This link joins a 20 kg robot's shoulder and elbow, on parallel axes 900 mm apart. Zero is the shoulder axis on the robot's middle plane; z runs to the elbow, y outward to this link, x to the robot's front.

Reducer faces:
- z 0, y 80: Ø160, fifteen M10 on radius 64.
- z 900, y 97: Ø110, nine M10 on radius 42.

Screws stand in three equal groups, one centred on +z, stepped 18° and 28°; an 8 mm dowel lies opposite +z on each circle.

Stop buffers, faces radial:
- 50 × 30 × 20, 141 from the shoulder, y 61, 14° before and 24° behind the link; 22 kN.
- 44 × 24 × 16, 124 from the elbow, y 82, 24° and 14°; 8.3 kN.

A 29 mm hose runs along it through two guides, each on two M6 120 apart: z 45, y 166; z 893, y 203.

A 6 mm pin along y, through the link into its neighbour, sets each joint's zero: x 0, z 123 for the shoulder; x 20, z 789 for the elbow. Each reducer is greased through an M10 × 1 port on its axis.

Loads: 2450 N m sideways, 2100 in plane, plus twist. Keep it light. Hosed down. 300 yearly.

Bending both ways plus twist calls for a closed box, and the hose can run inside it. I cast it in A356 on one sand core, have it treated to T6, and mill it from both sides.

The waist is about 88 by 89 mm with 8 mm walls, a section modulus of some 59 cm³ after draft and corners. There 2450 N m gives about 42 MPa. With 2100 in plane at the same moment the rounded corners reach about 70 MPa, before twist, against some 165 at yield. But the load returns with every move, and sand-cast A356-T6 bears only about 60 through hundreds of millions of reversals. So the waist needs a fatigue test at both moments, and thicker walls if it cracks. Windows at both ends let the hose and the screwdriver in but open the box, so the wall is 10 to 14 mm thick beside them. That region needs a load test.

Each hub has a 4 mm deep pilot that centres it on the reducer and 18 mm of metal under the screws. The dowel lies in a slot that points to the axis, so it clocks the link without fighting the pilot. A haunch runs from each hub into the inner face and carries a lug with a buffer seat on both flanks.

The part in FreeCAD (millimetres):

```python
"""Upper arm. The brief's frame is turned half round z here: the link lies at negative y, and the robot's front is -x. J2 is the shoulder, J3 the elbow."""

import math
import FreeCAD as App
import Part
from FreeCAD import Vector


def frame(origin, x_dir, z_dir):
    """A working plane as a placement, from its origin, x axis and normal."""
    return App.Placement(origin, App.Rotation(x_dir, z_dir.cross(x_dir), z_dir, "ZXY"))


ARM_LENGTH = 900
NEAR = frame(Vector(0, 0, 0), Vector(1, 0, 0), Vector(0, -1, 0))
FAR = frame(Vector(0, 0, 0), Vector(-1, 0, 0), Vector(0, 1, 0))
LENGTHWISE = frame(Vector(0, 0, 0), Vector(0, 0, 1), Vector(-1, 0, 0))  # for rows that rise along z, and part on x = 0
DRAFT, WEDGE, STOCK, END_STOCK = 1.5, 1.2, 3, 4.5  # of sand castings; WEDGE is the draft of long faces; a drafted face has END_STOCK at the parting


def curve(poles):
    """A line through two points, or a Bezier curve on more."""
    if len(poles) == 2:
        return Part.makeLine(*poles)
    bezier = Part.BezierCurve()
    bezier.setPoles(poles)
    return bezier.toShape()


def section(x, y0, y1, z0, z1, r, draft, tilt):
    """The two halves of a rounded outline across X. Its flanks lean in from the parting z = 0, and both halves lean along X by tilt."""
    lean, halves = math.radians(draft), []
    pull = 4 / 3 * math.tan(math.pi / 8 - lean / 4) * r
    for way, high in ((1, z1), (-1, -z0)):
        inset = (high - r) * math.tan(lean) + r / math.cos(lean)
        foot = (r * math.cos(lean), r * math.sin(lean))
        corner = [foot, (foot[0] - pull * math.sin(lean), foot[1] + pull * math.cos(lean)), (pull, r), (0, r)]
        right, left = [[Vector(x + tilt * (high - r + v), y + side * (u - inset), way * (high - r + v)) for u, v in corner] for y, side in ((y1, 1), (y0, -1))]
        pieces = [[Vector(x, y1, 0), right[0]], right, [right[3], left[3]], left[::-1], [left[0], Vector(x, y0, 0)]]
        if way < 0:  # back to the start, so that the halves make one loop
            pieces = [piece[::-1] for piece in pieces[::-1]]
        halves.append([curve(piece) for piece in pieces])
    return halves


def even(rows, count):
    """Rows at even steps, on curves that pass through the given ones and never overshoot them."""
    steps = [math.hypot(b[0] - a[0], max(abs(v - u) for u, v in zip(a[1:5], b[1:5]))) for a, b in zip(rows, rows[1:])]
    rates = [[(v - u) / h for u, v in zip(a, b)] for a, b, h in zip(rows, rows[1:], steps)]
    slopes = [rates[0], *([2 * p * q / (p + q) if p * q > 0 else 0 for p, q in zip(a, b)] for a, b in zip(rates, rates[1:])), rates[-1]]
    out = []
    for i in range(count):
        s, k = i * sum(steps) / (count - 1), 0
        while k < len(steps) - 1 and s > steps[k]:
            s, k = s - steps[k], k + 1
        t, h = s / steps[k], steps[k]
        out.append([(1 + 2 * t) * (1 - t) ** 2 * a + t * (1 - t) ** 2 * h * p + t * t * (3 - 2 * t) * b + t * t * (t - 1) * h * q for a, b, p, q in zip(rows[k], rows[k + 1], slopes[k], slopes[k + 1])])
    return out


def barrel(row, radius, across, tip):
    """Rows that close a body with a barrel beyond this row, from the row outward. across: 1 if it narrows in y, 3 if in z; tip: the other two sizes there."""
    out, other = [], 4 - across
    for angle in (14, 28, 42, 56, 70, 82):
        c, s, new = math.cos(math.radians(angle)), math.sin(math.radians(angle)), list(row)
        middle = (row[across] + row[across + 1]) / 2
        new[0], new[across], new[across + 1] = row[0] + radius * s, middle - abs(radius) * c, middle + abs(radius) * c
        new[other:other + 2] = [a + (b - a) * s for a, b in zip(row[other:other + 2], tip)]
        new[5] = min(row[5], 0.6 * abs(radius) * c)
        out.append(new)
    return out


def body(rows, at, count=24, end_draft=0):
    """A smooth solid along X through rows (x, y0, y1, z0, z1, corner radius)."""
    rows = even(rows, count)
    first, last = rows[0][0], rows[-1][0]
    sections = [section(*row, DRAFT + 0.5, math.tan(math.radians(end_draft)) * (first + last - 2 * row[0]) / (last - first)) for row in rows]
    skin = Part.makeLoft([Part.Wire(upper + lower) for upper, lower in sections], False, False, False, 8)
    ends = [Part.Face(Part.Wire([*half, Part.makeLine(half[-1].Vertexes[-1].Point, half[0].Vertexes[0].Point)])) for half in sections[0] + sections[-1]]
    closed = Part.makeCompound([*skin.Faces, *ends])
    closed.sewShape()
    return Part.Solid(closed.Shells[0]).transformed(at.toMatrix())


def polar(radius, angle, centre=(0, 0)):
    return centre[0] + radius * math.cos(math.radians(angle)), centre[1] + radius * math.sin(math.radians(angle))


def upward(edges):
    """A face in XY within these edges, with its normal up."""
    face = Part.Face(Part.Wire(edges))
    if face.normalAt(0, 0).z < 0:
        face.reverse()
    return face


def outline(points):
    """A face through corners (x, y) or (x, y, radius)."""
    corners = [Vector(p[0], p[1], 0) for p in points]
    turns, edges = [], []
    for i, (corner, point) in enumerate(zip(corners, points)):
        if len(point) == 2:
            turns.append([corner])
            continue
        r = point[2]
        back = (corners[i - 1] - corner).normalize()
        on = (corners[(i + 1) % len(corners)] - corner).normalize()
        half = back.getAngle(on) / 2
        middle = (back + on).normalize()
        turns.append([corner + back * (r / math.tan(half)), corner + middle * (r / math.sin(half) - r), corner + on * (r / math.tan(half))])
    for turn, following in zip(turns, turns[1:] + turns[:1]):
        if len(turn) == 3:
            edges.append(Part.Arc(*turn).toShape())
        edges.append(Part.makeLine(turn[-1], following[0]))
    return upward(edges)


def raised(plane, face, z0, z1):
    """A face on a plane, extruded from z0 to z1."""
    return face.translated(Vector(0, 0, z0)).extrude(Vector(0, 0, z1 - z0)).transformed(plane.toMatrix())


def slab(plane, points, z0, z1):
    """An outline on a plane, extruded from z0 to z1."""
    return raised(plane, outline(points), z0, z1)


def spun(plane, profile, centre=(0, 0)):
    """A profile of corners (radius, z) or (radius, z, fillet), revolved about a plane's normal."""
    face = outline(profile).rotated(Vector(0, 0, 0), Vector(1, 0, 0), 90)
    solid = face.revolve(Vector(0, 0, 0), Vector(0, 0, -1), 360)
    return solid.transformed((plane * App.Placement(Vector(centre[0], centre[1], 0), App.Rotation())).toMatrix())


def wedge(low, high, half=250):
    """Gives draft to the faces of a casting that lie along the pull: low and high in y at the parting, with the pull along x."""
    fall = half * math.tan(math.radians(WEDGE))
    return slab(App.Placement(), [(-half, low + fall), (0, low), (half, low + fall), (half, high - fall), (0, high), (-half, high - fall)], -1200, 1200)


def rectangle(x0, x1, y0, y1, r=0):
    return [(x, y, r) if r else (x, y) for x, y in ((x0, y0), (x1, y0), (x1, y1), (x0, y1))]


def slot(start, end, width):
    """A round-ended slot between two points."""
    start, end = Vector(*start, 0), Vector(*end, 0)
    along = (end - start).normalize() * (width / 2)
    aside = Vector(-along.y, along.x, 0)
    return upward([
        Part.makeLine(start + aside, end + aside),
        Part.Arc(end + aside, end + along, end - aside).toShape(),
        Part.makeLine(end - aside, start - aside),
        Part.Arc(start - aside, start - along, start + aside).toShape(),
    ])


def sector(r0, r1, a0, a1, centre=(0, 0)):
    """A part of a ring between two angles."""
    inner, outer = [[Vector(*polar(r, a, centre), 0) for a in (a0, (a0 + a1) / 2, a1)] for r in (r0, r1)]
    return upward([Part.makeLine(inner[0], outer[0]), Part.Arc(*outer).toShape(), Part.makeLine(outer[2], inner[2]), Part.Arc(*inner[::-1]).toShape()])


PITCH = 1  # of M6, and of the fine M10
CLEAR = {6: 6.6, 10: 11}
POINT, LEAD_IN = 140, 0.5  # drill point angle; chamfer of seats
ZERO_PIN = 6


def point_of(d):
    return d / 2 / math.tan(math.radians(POINT / 2))


def drilled(d, top, floor):
    return [(0, top), (d / 2, top), (d / 2, floor), (0, floor - point_of(d))]


def widened(d, top, floor, core, core_floor):
    return [(0, top), (d / 2, top), (d / 2, floor), *drilled(core, floor, core_floor)[1:]]


def bore(plane, d, floor, top, at, mouth=None):
    """mouth: a lead-in there"""
    r = d / 2
    wall = [(r, top + 0.5)] if mouth is None else [(r, mouth - LEAD_IN), (r + LEAD_IN + 0.1, mouth + 0.1), (r, mouth + 0.1), (r, top + 0.5)]
    return [spun(plane, [(0, floor), (r, floor), *wall, (0, top + 0.5)], at)]


def drill(plane, points, d, top, floor):
    return [spun(plane, drilled(d, top + 0.5, floor), point) for point in points]


def spot(plane, points, d, top, floor):
    """A flat-bottomed counterbore."""
    return [spun(plane, rectangle(0, d / 2, floor, top + 0.5), point) for point in points]


def ream(plane, points, d, top, floor):
    return [spun(plane, widened(d, top + 0.5, floor, round(d - 0.2, 1), floor - 1), point) for point in points]


def tap(plane, points, d, top, floor, through=None):
    """through: the drill goes on to this height"""
    drill_floor = floor - 2 * PITCH if through is None else through
    return [spun(plane, widened(d, top + 0.5, floor, d - PITCH, drill_floor), point) for point in points]


def groove(plane, d, width, top, floor, at):
    """For an O-ring; d is its middle."""
    return [spun(plane, rectangle((d - width) / 2, (d + width) / 2, floor, top + 0.5), at)]


def flipped(points):
    """The same points, as the opposite working plane sees them: near to far, front to rear."""
    return [(-x, y) for x, y in points]


SLIDE = 0.02
CORD_GROOVE = 2.7
CORD_DEPTH = 1.5
HUB_DOWEL = (8, 20)
DOWEL_TRAVEL = 0.5  # each way along its slot


def dowel_slot(plane, dowel, at, face, axis=(0, 0)):
    """at: the dowel's place, from the axis that the slot points to."""
    radius, angle = math.hypot(*at), math.degrees(math.atan2(at[1], at[0]))
    floor = face - dowel[1] / 2 - 0.5
    start, end = [polar(radius + way * DOWEL_TRAVEL, angle, axis) for way in (-1, 1)]
    return [raised(plane, slot(start, end, dowel[0] + SLIDE), floor, face + 1)]


class Cycloid:
    def __init__(self, face, carrier, carrier_screws, dowel_at):
        self.face = face
        self.carrier = carrier
        self.carrier_screws = carrier_screws
        self.dowel_at = dowel_at


# cycloidal reducer size 125, 121 to 1, 1225 N m, with main bearings
J2_UNIT = Cycloid(58, 160, [polar(64, 90 + a + b) for a in (0, 120, 240) for b in range(-36, 37, 18)], (0, -64))
# cycloidal reducer size 42, 105 to 1, 412 N m, with main bearings
J3_UNIT = Cycloid(51, 110, [polar(42, 90 + a + b) for a in (0, 120, 240) for b in (-28, 0, 28)], (0, -42))
CARRIER_SCREW = 10
HARD_WASHERS = {10: (10.5, 18, 1.6)}  # ISO 7092, 300 HV


class Buffer:
    def __init__(self, long, wide, thick):
        self.long = long
        self.wide = wide
        self.thick = thick


J2_BUFFER = Buffer(50, 30, 20)
J3_BUFFER = Buffer(44, 24, 16)
J2_SEAT = 22
J2_ZERO = (0, 123)  # the pin holes, from J2


class Stop:
    def __init__(self, buffer, radius, front, rear, tip, root):
        self.buffer = buffer
        self.radius = radius
        self.front = front
        self.rear = rear
        self.tip = tip
        self.root = root


J2_STOP, J3_STOP = Stop(J2_BUFFER, 141, 14, 24, 45, 78), Stop(J3_BUFFER, 124, 24, 14, 69, 97)
GREASE_THREAD = 10


def grease_port(plane, points, seat, top, floor, deep=10):
    return spot(plane, points, 18, top, seat) + tap(plane, points, GREASE_THREAD, seat, seat - deep, floor)


ARM_SECTIONS = [(0, -167, -108, 113, 7, 13), (55, -174, -108, 104, 7, 14), (110, -183, -109, 89, 8, 14), (175, -193, -114, 73, 9, 13), (232, -203, -121, 61, 9, 11), (305, -214, -129, 51, 10, 9),
                (380, -222, -135, 46, 10, 8), (460, -227, -138, 44, 10, 8), (545, -230, -136, 44, 10, 8), (625, -231, -130, 46, 10, 9), (710, -231, -122, 52, 10, 12), (790, -225, -117, 65, 9, 13),
                (850, -213, -115, 77, 8, 12), (ARM_LENGTH, -199, -114, 83, 7, 10)]
ARM_TIPS = ((-155, -108), (-168, -114))
ARM_PADS = [(178, 212, 31), (680, 708, 28), (668, 676, 26)]  # from, to, half width
LOWER_WINDOW = [(-99, 22, 90), (-86, -96, 84), (86, -96, 84), (99, 22, 90), (0, 188, 36)]
UPPER_WINDOW = [(0, 700, 24), (69, 860, 120), (69, 970, 66), (-69, 970, 66), (-69, 860, 120)]
J3_SEAT = 46
J2_FACE, J3_FACE = J2_SEAT + J2_UNIT.face, J3_SEAT + J3_UNIT.face
HUB_PILOT, HUB_WALL, HUB_WEB, J3_ZERO, ZERO_DEEP = 4, 18, 12, (-20, -111), 18
J2_HAUNCH = [(60, J2_STOP.root, 68, 68), (110, J2_STOP.root, 58, 66), (168, J2_STOP.root + 1, 34, 59), (205, 92, 33, 52), (250, 113, 32, 43), (300, 134, 31, 34)]
J3_HAUNCH = [(650, 134, 34, 34), (700, 112, 42, 42), (748, J3_STOP.root, 50, 50), (800, J3_STOP.root, 54, 54), (860, J3_STOP.root, 56, 56)]


class Hub:
    """way: where the arm lies, from this hub"""

    def __init__(self, unit, at, way, face, radius, room, o_ring, stop, haunch, zero, guide_at, guide_seat):
        self.unit = unit
        self.at = at
        self.way = way
        self.face = face
        self.radius = radius
        self.room = room
        self.o_ring = o_ring
        self.stop = stop
        self.haunch = haunch
        self.zero = zero
        self.guide_at = guide_at
        self.guide_seat = guide_seat


HUBS = [Hub(J2_UNIT, 0, 1, J2_FACE, 104, 86, 100, J2_STOP, J2_HAUNCH, J2_ZERO, 45, 166),
        Hub(J3_UNIT, ARM_LENGTH, -1, J3_FACE, 77, 60, 56, J3_STOP, J3_HAUNCH, (J3_ZERO[0], ARM_LENGTH + J3_ZERO[1]), 893, 203)]
GUIDE_SCREW = 60
GUIDE_WIDE = 42


def arm_rows(inside=False):
    walls = [inside * row[5] for row in ARM_SECTIONS]
    rows = [(s, y0 + wall, y1 - wall, wall - h, h - wall, r - inside) for (s, y0, y1, h, r, _), wall in zip(ARM_SECTIONS, walls)]
    low, high = [(y0 + wall, y1 - wall) for (y0, y1), wall in zip(ARM_TIPS, (walls[0], walls[-1]))]
    return barrel(rows[0], rows[0][3], 3, low)[::-1] + rows + barrel(rows[-1], rows[-1][4], 3, high)


def stop_flanks(hub):
    """The seats of the front and the rear buffer, with x pointing away from the joint."""
    stop, flanks = hub.stop, []
    for side, angle in ((-1, stop.front), (1, stop.rear)):
        c, s = polar(1, angle)
        out, normal = Vector(side * s, 0, hub.way * c), Vector(side * c, 0, -hub.way * s)
        flanks.append(frame(Vector(0, -stop.tip - 1 - stop.buffer.wide / 2, hub.at) + out * stop.radius - normal * stop.buffer.thick, out, normal))
    return flanks


def stop_lug(hub):
    """Its inner and its outer face have a ridge on the parting, for draft."""
    sides = []
    for end in (-1, 1):
        front, rear = [flank.multVec(Vector(end * hub.stop.buffer.long / 2, 0, 0)) for flank in stop_flanks(hub)]
        out = end * hub.way
        sides += [(front.x, front.z), (0, out * (max(out * front.z, out * rear.z) + 0.7)), (rear.x, rear.z)][::end]
    return slab(NEAR, sides, hub.stop.tip - 1, hub.stop.root + 10).common(wedge(-200, -hub.stop.tip))


def outer_face(s):
    """How far the arm's outer face lies to the near side, at this place along it."""
    a, b = next((a, b) for a, b in zip(ARM_SECTIONS, ARM_SECTIONS[1:]) if b[0] >= s)
    return -a[1] - (b[1] - a[1]) * (s - a[0]) / (b[0] - a[0])


def guide_posts(hub):
    return [slab(NEAR, rectangle(way * (GUIDE_SCREW - 7.5), way * (GUIDE_SCREW + 16), hub.guide_at - 11, hub.guide_at + 11, 6), hub.face + 10, hub.guide_seat + STOCK) for way in (-1, 1)]


def arm_skin():
    arm = body(arm_rows(), LENGTHWISE, 40, DRAFT)
    for hub in HUBS:
        face = hub.face - HUB_PILOT - END_STOCK
        drum = spun(NEAR, [(0, face - 1), (hub.radius - 3, face - 1), (hub.radius, 126), (0, 126)], (0, hub.at))
        arm = arm.fuse(drum.common(wedge(-200, -face)))
        arm = arm.fuse(body([(s, -152, -out, -rear, front, 9) for s, out, front, rear in hub.haunch], LENGTHWISE, 14))
        arm = arm.fuse(stop_lug(hub))
    guard = raised(NEAR, sector(66, 100, 80, 177, (0, ARM_LENGTH)), 95, 95 + 28)
    arm = arm.fuse(guard.common(wedge(-121, -97.5)))  # guard over the J3 seal
    for s0, s1, half in ARM_PADS:  # pads for accessories
        rows = [(s, -outer_face(s) - 3.5, -outer_face(s) + 6, -half - 5, half + 5, 1) for s in (s0 - 2, s1 + 2)]
        arm = arm.fuse(body(rows, LENGTHWISE, 2).common(slab(NEAR, rectangle(-half, half, s0, s1, 3.9), 150, 260)))
    return arm.fuse([post.common(slab(NEAR, rectangle(-90, 90, 0, 1000), 150, 260)) for post in guide_posts(HUBS[1])])


def arm_cores():
    core = body(arm_rows(inside=True), LENGTHWISE, 40)
    for hub, window in zip(HUBS, (LOWER_WINDOW, UPPER_WINDOW)):
        core = core.fuse(slab(NEAR, window, 140, 255))
        core = core.fuse(spun(NEAR, [(0, hub.face + HUB_WALL + 2), (hub.room, hub.face + HUB_WALL + 2, 6), (hub.room + 2, 145), (0, 145)], (0, hub.at)))
        core = core.cut(guide_posts(hub))
    lobes = [(*polar(r, a + turn), corner) for a in (30, 150, 270) for r, turn, corner in ((96, -11, 0), (96, 11, 0), (52, 17, 9), (50, 60, 40), (52, 103, 9))]
    return core.cut(slab(NEAR, [p if p[2] else p[:2] for p in lobes], J2_FACE, J2_FACE + HUB_WALL + HUB_WEB))  # web between the screws of J2


def hub_screws(hub):
    return [(x, hub.at + z) for x, z in hub.unit.carrier_screws]


def guide_screws(hub):
    return [(way * GUIDE_SCREW, hub.guide_at) for way in (-1, 1)]


def arm_cuts():
    cuts = []
    for hub in HUBS:
        centre = (0, hub.at)
        # hub face
        cuts += bore(FAR, 2 * hub.radius, HUB_PILOT - hub.face, HUB_PILOT + END_STOCK - hub.face, centre)
        # pilot of the carrier
        cuts += bore(FAR, hub.unit.carrier, -hub.face, HUB_PILOT - hub.face, centre, HUB_PILOT - hub.face)
        # O-ring groove
        cuts += groove(FAR, hub.o_ring, CORD_GROOVE, -hub.face, -hub.face - CORD_DEPTH, centre)
        # carrier screws
        cuts += drill(FAR, hub_screws(hub), CLEAR[CARRIER_SCREW], -hub.face, -hub.face - HUB_WALL - 3)
        cuts += dowel_slot(FAR, HUB_DOWEL, hub.unit.dowel_at, -hub.face, centre)
        # zero hole
        cuts += ream(FAR, flipped([hub.zero]), ZERO_PIN, -hub.stop.tip, -hub.stop.tip - ZERO_DEEP - 1)
    for hub in HUBS:
        # carrier screw seats
        cuts += spot(NEAR, hub_screws(hub), HARD_WASHERS[CARRIER_SCREW][1] + 1, hub.face + HUB_WALL + 3, hub.face + HUB_WALL)
        cuts += grease_port(NEAR, [(0, hub.at)], hub.face + HUB_WALL, hub.face + HUB_WALL + HUB_WEB, hub.face - 1)
        # guide seats
        cuts += [slab(NEAR, rectangle(x - 19, x + 19, z - GUIDE_WIDE / 2 - 3, z + GUIDE_WIDE / 2 + 3, 6.5), hub.guide_seat, hub.guide_seat + 10) for x, z in guide_screws(hub)]
        # guide screws
        cuts += tap(NEAR, guide_screws(hub), 6, hub.guide_seat, hub.guide_seat - 14)
        # way of the zero pin
        cuts += drill(NEAR, [hub.zero], CLEAR[ZERO_PIN], 134, hub.stop.tip + ZERO_DEEP)
    for hub in HUBS:
        for flank in stop_flanks(hub):
            # buffer screw
            cuts += tap(flank, [(0, 0)], 6, 0, -13.5)
    return cuts


skin = arm_skin()
cores = arm_cores()
casting = skin.cut(cores)
casting = casting.cut(arm_cuts())

result = casting.removeSplitter()
Part.show(result)
```
